Bring the light of a small lamp on a circuit board to the face of a push button on a robot hand.

The button has a slot with round ends, 11.36 × 2.56 mm, narrowing outward by 1° a side. Measured from the board, the slot begins on a flat seat 4.1 mm up, inside a recess of 19.6 × 9.8 mm. A 2.5 mm peg stands in this recess, 3.5 mm from the slot's middle toward the fingers. The slot ends at the button's face, about 6.6 mm up in the middle and rising 0.16 mm per millimetre toward the fingers. The guide must be flush there and let no spray through.

It travels with the button, 0.55 mm toward the board, so keep the lowest 2 mm above the board free. A fingertip presses on it. Quantity: 500 a year.

A finger pushes this piece inward, off its seat, so it needs a good bonding face, and it has to be clear. Clear polycarbonate, injection moulded, gives light and toughness in one piece.

The bar is 11.26 × 2.46 mm at its root and tapers at the slot's own 1°, so it slides in from behind with 0.05 mm a side. Its outer end follows the button's curved face.

At the root a flange, 13.2 × 4.4 mm and 1 mm thick, lies against the seat. It overlaps the slot by about 0.9 mm all round, which gives a bonding face that also closes the gap to spray. The flange ends 3.1 mm above the board, or 2.55 mm with the button pressed.

The part in build123d (millimetres):

```python
"""Light guide, drawn where it sits in the hand.

The board's face is at y = -19.4 and heights above it run toward -y; the fingers lie toward +z. The slot's middle is at x = 0, z = 34.6.
"""

import math
from bisect import bisect
from functools import cache
from itertools import accumulate
from build123d import *

PALM_ROWS = [(21, -21.5, 21.5, -23.3, 23.3, (2, 2), 0), (23, -27.2, 26.3, -23.8, 23.4, (2, 2.1), 0), (25, -30.8, 29.6, -24.3, 23.3, (2, 2.2), 0),
             (28.3, -34.1, 32.9, -24.9, 23.1, (2.1, 2.35), 0), (32.7, -37.1, 35.6, -25.7, 22.7, (2.2, 2.5), 0), (37, -39.2, 37.2, -26.4, 22.2, (2.3, 2.65), 0),
             (42.3, -40.7, 38, -27.5, 21.4, (2.4, 2.8), 0), (49, -41.4, 38.3, -29.2, 19.8, (2.5, 2.8), 0), (58, -42.1, 38.7, -29.9, 17.2, (2.7, 2.8), 0),
             (76, -43.2, 39.5, -28.9, 12, (3.4, 3), 0), (94, -43.5, 39.6, -25.7, 9.4, (4, 4), 0), (103, -43.4, 39.4, -24.3, 9, (4, 5.6), 0),
             (109, -43.2, 38.9, -23.3, 9, (4, 6.2), 0), (118, -42, 37.6, -21.9, 9, (4, 6.4), 0)]
FIELD_X, FIELD_ACROSS, CROWN, RECESS = -0.5, 185, (-27.5, 48, 370), (-27, 44, 500)  # the back's field: crest y and z, radius along it
FIELD_EDGE = [(-36.5, 114), (-35.3, 94), (-33.4, 74.5), (-30.2, 56), (-26.6, 48.6), (-20.5, 45), (-2, 43.9), (16, 45), (22.2, 49.8), (25.4, 61), (27.6, 79), (29.6, 114)]
BUTTON_Z = 34.6
SLIT_SIZE = (11.2, 2.4)
BUTTON_LAND = -22.2
UPRIGHT = Plane((0, 0, 0), x_dir=(0, 0, 1), z_dir=(0, 1, 0))  # rows along z, across x, high in y


def tan(angle):
    return math.tan(math.radians(angle))


def from_back(y):
    """The sketch plane (x, z) at y; its normal points out of the back of the hand."""
    return Plane.XZ.offset(-y)


def section(x, y0, y1, z0, z1, n, mid, slope, side):
    """The outline across X at x: y0 to y1 wide at height mid, z0 to z1 high. n: 2 an ellipse, 6 nearly square, (above, below). Both halves lean in from mid by slope, the draft."""
    y, half, edges = (y0 + y1) / 2, (y1 - y0) / 2, []
    for high, power in zip((z1 - mid, z0 - mid), n):
        lean = min(slope * abs(high), 0.6 * half)
        turns = [k * math.pi / 400 for k in range(401)]
        rise = [abs(math.sin(t)) ** (2 / power) if 0 < k < 400 else 0 for k, t in enumerate(turns)]
        fine = [Vector(x, y + (half - lean * r) * math.copysign(abs(math.cos(t)) ** (2 / power), math.cos(t)), mid + high * r) for t, r in zip(turns, rise)]
        run = [0, *accumulate((b - a).length for a, b in zip(fine, fine[1:]))]
        spots = [(bisect(run, s := run[-1] * k / 12) - 1, s) for k in range(1, 12)]
        points = [fine[0], *(fine[i] + (fine[i + 1] - fine[i]) * ((s - run[i]) / (run[i + 1] - run[i])) for i, s in spots), fine[-1]]
        ways = [Vector(0, -lean, way * high).normalized() * (run[-1] / 12) for way in (1, -1)]
        edges.append(Edge.make_spline(points, ways, parameters=list(range(13)), scale=False))
    return Wire([edges[side < 0], Edge.make_line((x, y0, mid), (x, y1, mid))] if side else edges)


def domed(row, depth):
    """Rows that close an end over depth."""
    x, y0, y1, z0, z1, n, mid = row
    y = (y0 + y1) / 2
    return [(x + depth * (1 - math.sqrt(1 - f * f)), y + (y0 - y) * f, y + (y1 - y) * f, mid + (z0 - mid) * f, mid + (z1 - mid) * f, n, mid)
            for f in (0.12, 0.2, 0.3, 0.4, 0.5, 0.6, 0.7, 0.8, 0.87, 0.93, 0.97, 0.99, 1)]


def even(rows, count):
    """Rows at even steps, on curves that pass through the given ones and never overshoot them."""
    flat = [(*r[:5], *(r[5] if isinstance(r[5], tuple) else (r[5], r[5])), r[6]) for r in rows]
    steps = [math.hypot(b[0] - a[0], max(abs(v - u) for u, v in zip(a[1:5], b[1:5]))) for a, b in zip(flat, flat[1:])]
    rates = [[(v - u) / h for u, v in zip(a, b)] for a, b, h in zip(flat, flat[1:], steps)]
    slopes = [rates[0], *([2 * p * q / (p + q) if p * q > 0 else 0 for p, q in zip(a, b)] for a, b in zip(rates, rates[1:])), rates[-1]]
    out = []
    for i in range(count):
        s, k = i * sum(steps) / (count - 1), 0
        while k < len(steps) - 1 and s > steps[k]:
            s, k = s - steps[k], k + 1
        t, h = s / steps[k], steps[k]
        r = [(1 + 2 * t) * (1 - t) ** 2 * a + t * (1 - t) ** 2 * h * p + t * t * (3 - 2 * t) * b + t * t * (t - 1) * h * q for a, b, p, q in zip(flat[k], flat[k + 1], slopes[k], slopes[k + 1])]
        out.append((*r[:5], (r[5], r[6]), r[7]))
    return out


def laid(rows, wall=0, start=0, end=0, bend=lambda x: 0, count=24):
    """The rows of a body, or of the room a wall further in, with domes of those depths at its ends, bent in z by bend(x)."""
    if wall:
        slope = lambda k, i: (rows[min(k + 1, len(rows) - 1)][i] - rows[max(k - 1, 0)][i]) / (rows[min(k + 1, len(rows) - 1)][0] - rows[max(k - 1, 0)][0])
        rows = [(r[0], *(r[i] + wall * math.hypot(1, slope(k, i)) * (1 if i % 2 else -1) for i in range(1, 5)), *r[5:]) for k, r in enumerate(rows)]
    for way, depth in ((1, start), (-1, end)):
        first, *rest = rows[::way]
        if depth:
            rows = (domed((first[0] + way * wall, *first[1:]), way * (depth - wall)) + rest)[::way]
    return [(*r[:3], r[3] + bend(r[0]), r[4] + bend(r[0]), r[5], r[6] + bend(r[0])) for r in even(rows, count)]


def body(rows, side=0, past=0, at=UPRIGHT, draft=1.5):
    """A smooth solid through laid rows. side 1 or -1 gives only what lies above or below the seam; a room then reaches `past` beyond it."""
    near = [(rows[max(k - 1, 0)], rows[min(k + 1, len(rows) - 1)]) for k in range(len(rows))]
    steep = [min(math.hypot(1, max(abs(b[1] - a[1]), abs(b[2] - a[2])) / (b[0] - a[0])), 4) for a, b in near]
    return Solid.make_loft([at * section(*r[:6], r[6] - side * past, tan(draft) * s, side) for r, s in zip(rows, steep)])


def field_y(x, z, crest=CROWN):
    return crest[0] + (x - FIELD_X) ** 2 / (2 * FIELD_ACROSS) + (z - crest[1]) ** 2 / (2 * crest[2])


def field(crest=CROWN, wall=0):
    """All that lies outside the gently crowned field of the back."""
    x, (y, z, along) = FIELD_X, crest
    with BuildPart() as cut:
        with BuildSketch(Plane.XY.offset(z)):
            with Locations((x, y)):
                Rectangle(96, 24)
            with Locations((x, y + FIELD_ACROSS)):
                Circle(FIELD_ACROSS - wall, mode=Mode.SUBTRACT)
        spine = Axis((0, y + along, z), (-1, 0, 0))
        revolve(axis=spine, revolution_arc=16)
    return cut.part.rotate(spine, -3)


def field_recess():
    """The field lies a little below the rest of the back, inside a bevelled U."""
    edge = [Vector(x, field_y(x, z, RECESS), z) for x, z in FIELD_EDGE]
    outward = [(b - a).cross(Vector(0, -1, 0)).normalized() for a, b in zip(edge[:1] + edge, edge[1:] + edge[-1:])]
    steps = [0, *accumulate((b - a).length for a, b in zip(edge, edge[1:]))]
    with BuildPart() as cut:
        for y in (-31, -17):
            rim = Edge.make_spline([(p.X + n.X * (p.Y - y) * 0.7, p.Z + n.Z * (p.Y - y) * 0.7) for p, n in zip(edge, outward)], parameters=steps)
            with BuildSketch(from_back(y)):
                add(Face(Wire([rim, Edge.make_line(rim @ 1, rim @ 0)])))
        loft(ruled=True)
        add(field(RECESS), mode=Mode.INTERSECT)
    return cut.part


@cache
def back_skin():
    with BuildPart() as skin:
        add(body(laid(PALM_ROWS), side=-1))
        add(field(), mode=Mode.SUBTRACT)
        add(field_recess(), mode=Mode.SUBTRACT)
    return skin.part


def slit(grow, y, height):
    with BuildPart() as bar:
        with BuildSketch(from_back(y)):
            with Locations((0, BUTTON_Z)):
                SlotOverall(SLIT_SIZE[0] + 2 * grow, SLIT_SIZE[1] + 2 * grow)
        extrude(amount=height, taper=1)
    return bar.part


SLIT_LAND = BUTTON_LAND - 1.3


@cache
def make_light_guide():
    with BuildPart() as guide:
        add(back_skin() & slit(0.03, SLIT_LAND + 0.2, 5))
        with BuildSketch(from_back(SLIT_LAND)):
            with Locations((0, BUTTON_Z)):
                SlotOverall(SLIT_SIZE[0] + 2, SLIT_SIZE[1] + 2)
        extrude(amount=-1)
    return guide.part


result = make_light_guide()
```
